Two racks, module 1.75 and 20 degrees, turn this shaft from opposite sides of an air cylinder, whose axis is the datum. Their pitch lines lie 10.5 mm from the shaft's axis and their teeth reach 14.5 mm up and down. The shaft enters from below and runs in a 26 mm bore (from -41.5 mm) and an 18 mm bore (32 to 41.5 mm), with O-rings 22.5 x 2 and 15.5 x 1.5 and split plastic bearings. An 11 mm square stem reaches up to -30 mm. On top the shaft stands 20 mm above the body, with 10 mm flats, a 4 mm slot, an M6 thread and a 14 mm circlip. A stop cam sits at 15 to 30.7 mm; its hole is toothed like the gear, 21.2 mm over the gaps and 19.6 mm across two flats. Torque reaches 52 Nm; 10,000 a year.

The pitch radius gives 12 teeth. So few would be undercut at 20 degrees, so I shift the profile by 0.3 module. The tips then measure 25.55 mm and still pass the 26 mm bore.

I turn it from 42CrMo4 bar, hob, mill, broach and nickel plate it. Below the teeth a 17.6 mm neck, just under the root diameter, lets the hob run out. Above them the same teeth run on, turned down to 21 mm with two flats 19.4 mm apart. They drive the cam, and the flats time it.

The stem's socket is a double square, 11.1 mm across, so it fits in steps of 45 degrees. It is 13 mm deep, in a drilling 16 mm deep whose end takes the broach's chips. Where that 11.5 mm drilling enters the neck, 52 Nm gives about 60 MPa of shear.

The journals are 0.4 mm under their bores, so the plastic bearings in their grooves touch first.

CAD program (FreeCAD, mm):

```python
"""Pinion."""

import math
import FreeCAD as App
import Part
from FreeCAD import Vector

BODY_H = 83
LEAD_ANGLE = 30
LOWER_BORE = 26
UPPER_BORE = 18
CEILING_Z = 32
TAP_DRILL = {5: 4.2, 6: 5}
TAP_DEEP = {"cap": 16, "base": 9.5, "bracket": 8, "solenoid": 8, "pinion": 12}
TAP_SPARE, DRILL_POINT = {5: 1.3, 6: 1.6}, 140
MODULE, TEETH, SHIFT, PRESSURE, BACKLASH = 1.75, 12, 0.3, 20, 0.1
PITCH_R = MODULE * TEETH / 2
DATUM_R = PITCH_R + SHIFT * MODULE
TIP_R, ROOT_R = DATUM_R + MODULE, DATUM_R - 1.25 * MODULE
LAND_PLAY = 0.4
PINION_Z = (0.5 - BODY_H / 2, BODY_H / 2 + 20)  # stands 20 high, 10 across flats, with a 4 mm slot and M6: VDI/VDE 3845
JOURNAL_TOP, JOURNAL_BEVEL, NECK_D, GEAR_HALF = -27, 2, 17.6, 15  # the hob runs out over the neck and the bevel
SPLINE_D = 21
SPLINE_AF = 19.4
SPLINE_LEAD = 0.7
SHAFT_D, SHAFT_AF, SHAFT_FLAT, SHAFT_SLOT = 14, 10, 10, 4
SQUARE, SOCKET_PLAY, SOCKET_DEEP, SOCKET_DRILL, SOCKET_DRILL_DEEP = 11, 0.1, 13, 11.5, 16  # ISO 5211 drive square
THRUST_T = 1
SHIM_T = 1
END_FLOAT = 0.3
CLIP_Z, CLIP_D, CLIP_SLOT = BODY_H / 2 + THRUST_T + SHIM_T, 13.4, 1.1  # DIN 471, 14 x 1
GROOVES = {  # floor diameter, start, width
    "lower bearing": (23.8, -39.8, 3.4), "lower ring": (22.7, -35.2, 2.7),
    "upper ring": (15.6, 33, 2.1), "upper bearing": (15.8, 36, 5.5),
    "piston ring": (57.8, 1.5, 4), "piston band": (59.7, 7, 3)}
CAM_H = CEILING_Z - THRUST_T - END_FLOAT - GEAR_HALF
SPLINE_TOP = GEAR_HALF + CAM_H - 0.1


def tan(degrees):
    return math.tan(math.radians(degrees))


def ring(inside, outside, height):
    return Part.makeCylinder(outside / 2, height).cut(Part.makeCylinder(inside / 2, height))


def drilled(d, deep):
    """A blind hole from z = 0 down, with the drill's point."""
    return revolve_z([(0, 0), (d / 2, 0), (d / 2, -deep), (0, -deep - d / 2 / tan(DRILL_POINT / 2))])


def tapped(d, deep):
    thread = Part.makeCylinder(d / 2, deep, Vector(0, 0, -deep))
    return drilled(TAP_DRILL[d], deep + TAP_SPARE[d]).fuse(thread)


def revolve_z(points):
    corners = [Vector(r, 0, z) for r, z in points]
    face = Part.Face(Part.makePolygon(corners + corners[:1]))
    return face.revolve(Vector(0, 0, 0), Vector(0, 0, 1), 360)


def spline(points):
    curve = Part.BSplineCurve()
    curve.interpolate(points)
    return curve.toShape()


def gear_outline(backlash=BACKLASH):
    base = PITCH_R * math.cos(math.radians(PRESSURE))
    involute = lambda r: math.tan(math.acos(base / r)) - math.acos(base / r)
    thickness = MODULE * (math.pi / 2 + 2 * SHIFT * tan(PRESSURE)) - backlash
    half = lambda r: thickness / 2 / PITCH_R + involute(PITCH_R) - involute(r)  # half a tooth's angle
    polar = lambda r, a: Vector(r * math.cos(a), r * math.sin(a), 0)
    radii = [base + (TIP_R - base) * (k / 5) ** 2 for k in range(6)]
    step = 2 * math.pi / TEETH
    edges = []
    for a in (k * step for k in range(TEETH)):
        rising = [polar(r, a - half(r)) for r in radii]
        falling = [polar(r, a + half(r)) for r in reversed(radii)]
        edges += [
            spline(rising),
            Part.Arc(rising[-1], polar(TIP_R, a), falling[0]).toShape(),
            spline(falling),
            Part.Arc(falling[-1], polar(ROOT_R, a + step / 2), polar(base, a + step - half(base))).toShape(),
        ]
    return Part.Wire(edges)


def socket_outline():
    """The double square of the drive socket."""
    flat = (SQUARE + SOCKET_PLAY) / 2
    radii = (flat * math.sqrt(2), flat / math.cos(math.pi / 8))
    return [(radii[k % 2] * math.cos(k * math.pi / 8), radii[k % 2] * math.sin(k * math.pi / 8)) for k in range(16)]


def pinion_profile():
    """The turned blank (radius, z) without its grooves, from the foot up."""
    foot, top = PINION_Z
    lower, upper, neck, shaft = (LOWER_BORE - LAND_PLAY) / 2, (UPPER_BORE - LAND_PLAY) / 2, NECK_D / 2, SHAFT_D / 2
    spline, shoulder = SPLINE_D / 2, BODY_H / 2 + THRUST_T - 0.2
    return [(lower, foot), (lower, JOURNAL_TOP - JOURNAL_BEVEL / tan(LEAD_ANGLE)), (lower - JOURNAL_BEVEL, JOURNAL_TOP),
            (neck, JOURNAL_TOP), (neck, -GEAR_HALF), (TIP_R, -GEAR_HALF), (TIP_R, GEAR_HALF),
            (spline, GEAR_HALF), (spline, SPLINE_TOP - SPLINE_LEAD), (spline - SPLINE_LEAD, SPLINE_TOP), (upper, SPLINE_TOP),
            (upper, shoulder - 0.3), (upper - 0.3, shoulder), (shaft, shoulder), (shaft, top - 0.5), (shaft - 0.5, top)]


foot, top = PINION_Z
pinion = revolve_z([(0, foot), *pinion_profile(), (0, top)])
pinion = pinion.rotated(Vector(0, 0, 0), Vector(0, 0, 1), 180 / TEETH)  # the seam falls in a tooth space
for floor, z, width in [*(GROOVES[k] for k in GROOVES if "piston" not in k), (CLIP_D, CLIP_Z, CLIP_SLOT)]:
    pinion = pinion.cut(ring(floor, LOWER_BORE, width).translated(Vector(0, 0, z)))

gear = Part.Face(gear_outline()).extrude(Vector(0, 0, GEAR_HALF + SPLINE_TOP))
tooth_spaces = Part.makeCylinder(TIP_R + 1, GEAR_HALF + SPLINE_TOP).cut(gear)
pinion = pinion.cut(tooth_spaces.translated(Vector(0, 0, -GEAR_HALF)))

for z, across in ((GEAR_HALF, SPLINE_AF), (top - SHAFT_FLAT, SHAFT_AF)):  # flats for the cam and the indicator
    for y in (-across / 2 - SPLINE_D, across / 2):
        flat = Part.makeBox(3 * SPLINE_D, SPLINE_D, top - z, Vector(-1.5 * SPLINE_D, y, z))
        pinion = pinion.cut(flat)

slot = Part.makeBox(2 * SHAFT_D, SHAFT_SLOT, 2 * SHAFT_SLOT, Vector(-SHAFT_D, -SHAFT_SLOT / 2, top - SHAFT_SLOT))
pinion = pinion.cut(slot).cut(tapped(6, TAP_DEEP["pinion"]).translated(Vector(0, 0, top)))

socket_drill = drilled(SOCKET_DRILL, SOCKET_DRILL_DEEP).rotated(Vector(0, 0, 0), Vector(1, 0, 0), 180)
socket_drill = socket_drill.translated(Vector(0, 0, foot))
corners = [Vector(x, y, foot) for x, y in socket_outline()]
socket = Part.Face(Part.makePolygon(corners + corners[:1])).extrude(Vector(0, 0, SOCKET_DEEP))
pinion = pinion.cut(socket_drill).cut(socket)

result = pinion.removeSplitter()
Part.show(result)
```
